A squeeze lever starts an air tool, and this small piece must block it until a finger tips it forward. Datum: its pivot pin in the lever; "in" is toward the grip.
- Pin: 2.5 mm slotted spring pin, which may swell to 2.9 mm.
- Grip: at rest its surface is 15.4 mm in. The piece must leave less than 0.5 mm there.
- Lever: sheet tilted 18°, its faces 3.4 and 4.9 mm out from the pin. A slot 1.9 mm wide runs along it from 2.45 mm behind the pin to 12.55 mm ahead.
- Tipped about 74° against the lever, the piece lies on the grip and stops the lever with the pin 3.0 mm from the surface.
- Return spring: 0.6 mm wire crossing 6.2 mm in and 1.6 mm behind the pin, pushing forward; 30 N mm.
- Blocking load: 69 N.
- A finger must reach it outside the lever; 20,000 a year.

A flat blank does the whole job, so the latch is punched from 1.5 mm DC01 sheet, tumbled smooth for the finger and plated. It slides in the 1.9 mm slot.

The foot reaches 15.1 mm in and leaves 0.3 mm to the grip. Its centre lies 0.7 mm ahead of the pin. A squeeze therefore turns the latch back against the slot's rear end and holds it upright.

Outside, a round tab of 3.8 mm radius stands about 7 mm clear of the lever for the finger.

Straight edges join foot and tab. The front one passes 3.0 mm from the pin and lies flat on the grip when folded, which sets the lever's stop. The 3.1 mm hole clears the swollen pin. The pin presses on about 2.5 × 1.5 mm of its edge, so 69 N gives 18 MPa.

A notch of 0.8 mm radius in the rear edge keeps the spring's wire in place.

CAD program (CadQuery, mm):

```python
"""Latch."""

from math import acos, atan2, cos, degrees, radians, sin
import cadquery as cq

SHEET = 1.5  # lever and latch
LATCH_HOLE = 3.1
LATCH_FOOT = cq.Vector(-13.4, 0.7)
FOOT_R = 1.7
LATCH_TAB = cq.Vector(8.5, -0.4)
TAB_R = 3.8
COIL_WIRE = 0.6
COIL_R = 1.95
HOOK_LEG = 5.3
COIL_OUT = 212
HOOK_R = 0.8
HOOK_SEAT_R = 0.8


def polar(radius, angle):
    return cq.Vector(radius * cos(radians(angle)), radius * sin(radians(angle)))


HOOK_AT = polar(COIL_R, COIL_OUT - 90) + polar(HOOK_LEG + HOOK_R, COIL_OUT)
LATCH_SPAN = LATCH_TAB - LATCH_FOOT
LATCH_SLANT = degrees(atan2(LATCH_SPAN.y, LATCH_SPAN.x))
LATCH_FLARE = degrees(acos((FOOT_R - TAB_R) / LATCH_SPAN.Length))

tab_start = LATCH_TAB + polar(TAB_R, LATCH_SLANT - LATCH_FLARE)
tab_tip = LATCH_TAB + polar(TAB_R, LATCH_SLANT)
tab_end = LATCH_TAB + polar(TAB_R, LATCH_SLANT + LATCH_FLARE)
foot_start = LATCH_FOOT + polar(FOOT_R, LATCH_SLANT + LATCH_FLARE)
foot_tip = LATCH_FOOT + polar(FOOT_R, LATCH_SLANT + 180)
foot_end = LATCH_FOOT + polar(FOOT_R, LATCH_SLANT - LATCH_FLARE)
hook_seat = HOOK_AT + polar(HOOK_SEAT_R - COIL_WIRE / 2, LATCH_SLANT - LATCH_FLARE)

cutouts = (
    cq.Workplane("XY")
    .circle(LATCH_HOLE / 2)
    .moveTo(hook_seat.x, hook_seat.y)
    .circle(HOOK_SEAT_R)
    .extrude(SHEET / 2, both=True)
)

latch = (
    cq.Workplane("XY")
    .moveTo(tab_start.x, tab_start.y)
    .threePointArc(tab_tip.toTuple()[:2], tab_end.toTuple()[:2])
    .lineTo(foot_start.x, foot_start.y)
    .threePointArc(foot_tip.toTuple()[:2], foot_end.toTuple()[:2])
    .close()
    .extrude(SHEET / 2, both=True)
    .cut(cutouts)
)

result = latch
```
